A wooden mecanum wheel, 110 mm across, holds seven slanted rollers between two discs. This is the disc on the outside. Datum: the wheel's axis; stations are 51.43° apart.
- At each station a roller carrier brings a flat tab, 3 mm thick, 24.3 to 27.3 mm from the axis and 5.5 to 17.5 mm to one side.
- The disc's inner face must back the feet of the roller ears, out to 32.4 mm radius.
- Midway between stations, 3 mm thick spokes fill 16 to 21 mm radius. They are pushed in last, from outside, on a 35 mm ring, and rest on the outer face out to 28 mm.
- Wheel load 6.9 N; torque 0.17 N m.
- Keep 15 mm above the floor.
- Left- and right-handed wheels are needed. 40,000 a year.

Two kinds of neighbour need two kinds of fit. The carriers stay put, so their seven slots are 0.1 mm under the tabs' size and grip them. The spokes must slide through the disc on their way in, so their slots are 3.15 mm wide, with 0.15 mm of play across the thickness. Outward they have as much, for the slots end at 21.15 mm radius. Slots that ended at 21 mm, just where the spokes' outer edges run, would leave none, and seven spokes pushed in at once could bind there.

The spokes come in together with a 35 mm ring, so the centre must be open. I cut it as a seven-pointed star, 18 mm in radius at the spokes and 21.5 mm between them. The ring passes with 0.5 mm to spare, and the spoke slots open straight into the star.

The disc is 74 mm across. That covers the ears' feet at 32.4 mm, leaves 4.6 mm of wood outside the carrier slots, and stays 18 mm above the floor. It is 3 mm plywood, laser-cut and plain on both faces. Turned over, its one-sided slots suit a wheel of the other hand, so one shape does for all.

CAD program (CadQuery, mm):

```python
"""Outer disc. Turned over, it serves the wheels of the other hand."""

import math
import cadquery as cq

T = 3  # plywood
FIT = 0.1  # slots are so much smaller than their tabs; T and the kerf are set to each batch of sheet
ROLLERS = 7
PITCH = 360 / ROLLERS
DISC_D = 74
STAR_TIP, STAR_ROOT = 21.5, 18
CARRIER_R = 24.3  # underside
CARRIER_TAB = (5.5, 17.5)
SPOKE_R = (9.5, 21)
SPOKE_TAB_R = 16


def ply(start):
    """The span that a sheet fills."""
    return (start, start + T)


def about(middle, width=T):
    return (middle - width / 2, middle + width / 2)


def tight(span):
    return (min(span) + FIT / 2, max(span) - FIT / 2)


def block(xs, ys):
    return (
        cq.Workplane("XY")
        .box(xs[1] - xs[0], ys[1] - ys[0], T, centered=False)
        .translate((xs[0], ys[0], 0))
    )


def mortise(xs, ys):
    """A slot that grips a tab all round."""
    return block(tight(xs), tight(ys))


def polar(radius, angle):
    return (radius * math.cos(math.radians(angle)), radius * math.sin(math.radians(angle)))


disc = (
    cq.Workplane("XY")
    .circle(DISC_D / 2)
    .polyline([polar((STAR_TIP, STAR_ROOT)[k % 2], k * PITCH / 2) for k in range(2 * ROLLERS)])
    .close()
    .extrude(T)
)

carrier_slot = mortise(ply(CARRIER_R), CARRIER_TAB)
# the spokes slide through these, with play outward and across
spoke_notch = block((SPOKE_TAB_R, SPOKE_R[1] + 0.15), about(0, T + 0.15))

for k in range(ROLLERS):
    disc = disc.cut(carrier_slot.rotate((0, 0, 0), (0, 0, 1), k * PITCH))
    disc = disc.cut(spoke_notch.rotate((0, 0, 0), (0, 0, 1), (k + 0.5) * PITCH))

result = disc
```
